In our coffee brewer a spray disk spreads hot water over the grounds. We need the part that holds this disk up. It sits under a flat ceiling of 0.8 mm 304 sheet, to which it can be welded. The ceiling's lower face is the datum; measure downwards from it.

The disk is 53.6 mm across and 0.8 mm thick, with two opposite ears, 7 mm wide, that reach radius 36. Its lower face belongs at 9.6 mm. A silicone gasket, 54.4 mm across, fills the space above the disk and pushes it down with about 10 N. Water comes in through a nozzle on the axis; its shank is 10.5 mm across.

Staff remove the disk and gasket daily from below, by hand, with no loose fasteners. The disk must not work free by itself. Around the axis there is a clear radius of 46 mm. The chamber with the grounds slides past 20 mm below the ceiling. Water is at 93 °C. 2,000 a year.

The ears and the gasket's push suggest a twist latch, so this is a shallow cup with two slots in its wall. It is 0.8 mm 304, pressed in one draw: the blank is only about 1.45 times the cup's diameter.

The bore is 54.4 mm, which fits the gasket and leaves the disk 0.4 mm all round. The cup is 15 mm high, so it stays 5 mm above the sliding chamber.

Each slot opens at the lower edge, 8 mm wide for the 7 mm ear. The ear goes up, turns about 25° and drops into a notch 0.7 mm deep, whose floor is at 9.6 mm. The gasket keeps it there. To free the disk, staff push it up and turn it back. The slot is 3 mm high over the notch, which gives room for that lift.

A 10.6 mm hole in the middle takes the nozzle. The cup's floor is spot-welded to the ceiling, and the nozzle is welded to the floor, tight all round.

CAD program (CadQuery, mm):

```python
"""Brew cup."""

import cadquery as cq

DRAWN_T = 0.8
BARB_D = 10.5
NIPPLE_HOLE_D = BARB_D + 0.1
CUP_R = 27.2
CUP_H = 15
CUP_CORNER = 2
DISK_T = DRAWN_T
NOTCH = 0.7
SPRAY_GASKET_SET = 8
SLOT_H = 3
DISK_DROP = DRAWN_T + SPRAY_GASKET_SET + DISK_T
BAYONET = [(4, -DISK_DROP), (4, SLOT_H - DISK_DROP), (-15.5, SLOT_H - DISK_DROP), (-15.5, -CUP_H - 1),
           (-7.5, -CUP_H - 1), (-7.5, NOTCH - DISK_DROP), (-4, -DISK_DROP)]  # ears up and a turn to the left free the disk


cup = (
    cq.Workplane("XY")
    .circle(CUP_R + DRAWN_T)
    .extrude(-CUP_H)
    .faces(">Z").edges().fillet(CUP_CORNER + DRAWN_T)
    .faces("<Z").shell(-DRAWN_T)
    .faces(">Z").workplane(origin=(0, 0, 0)).hole(NIPPLE_HOLE_D)
)

bayonet = cq.Workplane("YZ").polyline(BAYONET).close().extrude(2 * CUP_R)
for turn in (0, 180):
    cup = cup.cut(bayonet.rotate((0, 0, 0), (0, 0, 1), turn))

result = cup
```
